- Wall of a small open-vented tank for chilled water. Needed: 120 a year.
- Heights are from the tank floor's upper face.
- A flat floor plate below and a 3 mm lid above close this part watertight.
- Inside hangs a cooling coil 136 mm across, its turns reaching up to 155.5 mm. One of its 8 mm pipes rises to the lid 77 mm from the tank's axis.
- The chiller stops when water falls to 157.5 mm. Filled, it stands up to 185 mm and must not touch the lid.
- At least 4 litres to the brim.
- Water at 0 to 40 °C, no pressure beyond its own depth.

The rising pipe sets the diameter, not the coil. Its outer side is 81 mm from the axis; a shell of 170 mm with a 1 mm wall has an inside radius of 84, so about 3 mm stays free.

Height is 208 mm. That leaves 23 mm of air over the highest water, and 50 mm between the stop level and the lid. The volume is π/4 × 1.68² × 2.08 = 4.6 litres.

Two kilopascals at the bottom stress a 1 mm wall by only 0.002 × 84 / 1 = 0.17 MPa. The thickness is there for handling and welding.

A strip of 304, about 531 × 208 mm, is laser-cut, rolled and closed with one seam weld. This needs no drawing tool, and both rims stay square for the floor and lid.

The model, in CadQuery:

```python
"""Tank shell."""

import cadquery as cq

SKIN = 1
TANK_D = 170
TANK_H = 208

result = (
    cq.Workplane("XY")
    .circle(TANK_D / 2)
    .circle(TANK_D / 2 - SKIN)
    .extrude(TANK_H)
)
```
